- Seals four leads where they leave a drone's body at the tail, and keeps a pull on them from reaching the terminals.
- The harness arrives finished, with lugs and connectors on.
- Datum: middle of the row of leads, midway along the clamp; y runs outward along the leads.
- Leads, all at one level: 8.5 mm at x ±7.5 and 4 mm at x ±16.
- A metal saddle clamp, 10 mm long, stands on a plate 11.5 mm below the leads. Inside it is 41 mm wide and 21 mm high; its legs are 8 mm thick.
- The shell wall, 2 mm thick, lies about 21 to 23 mm out. Its notch is 40 mm wide, with its floor 11 mm below the leads. Foam tape closes it 11.5 mm above them.
- Rain, spray and washing; IP64.
- 150 craft a year.

Finished lugs cannot pass through a closed grommet, so I split it at the leads' level. Both halves are the same, so one mould makes them. EPDM stands weather and water.

Each half is 41 mm wide, 33 mm long and 11.5 mm high, with four half-round grooves at the leads' own diameters. Two halves stack to 23 mm, and the 21 mm saddle squeezes them by 2 mm onto the leads. In the shell's notch the pair is 1 mm too wide, which seals its sides.

Two ribs, 3 mm thick, stand out 4 mm on each side, one before and one behind the saddle's legs. A pull on the leads therefore ends at the clamp. The half reaches just past the shell wall. Its parting face carries the grooves, so it leaves a plain two-part mould.

The model, in CadQuery:

```python
"""Grommet. One half: the finished harness is laid between two, which fill the notch in the tail. Ribs lie before and behind the saddle's legs.
The origin is on the parting face, midway along the half: 8.5 mm outward of the clamp's middle."""

import cadquery as cq

GROMMET_SIZE = (41, 33, 11.5)
SADDLE_T = 10
SADDLE_LEG = 8
GROMMET_RIB = 3
MAIN_LEAD_D = 8.5
TAIL_LEADS = {"plus": (7.5, MAIN_LEAD_D), "minus": (-7.5, MAIN_LEAD_D), "pump": (-16, 4), "flow": (16, 4)}  # x and diameter in the grommet
UP = (True, True, False)


def grommet_grooves():
    grooves = cq.Workplane("XZ")
    for x, d in TAIL_LEADS.values():
        grooves = grooves.moveTo(x, 0).circle(d / 2)
    return grooves.extrude(GROMMET_SIZE[1] / 2, both=True)


ribs = (
    cq.Workplane("XY")
    .pushPoints([(0, (GROMMET_RIB - GROMMET_SIZE[1]) / 2 + y) for y in (0, GROMMET_RIB + SADDLE_T)])
    .box(GROMMET_SIZE[0] + SADDLE_LEG, GROMMET_RIB, GROMMET_SIZE[2], centered=UP)
)
half = cq.Workplane("XY").box(*GROMMET_SIZE, centered=UP).union(ribs).cut(grommet_grooves())

result = half
```
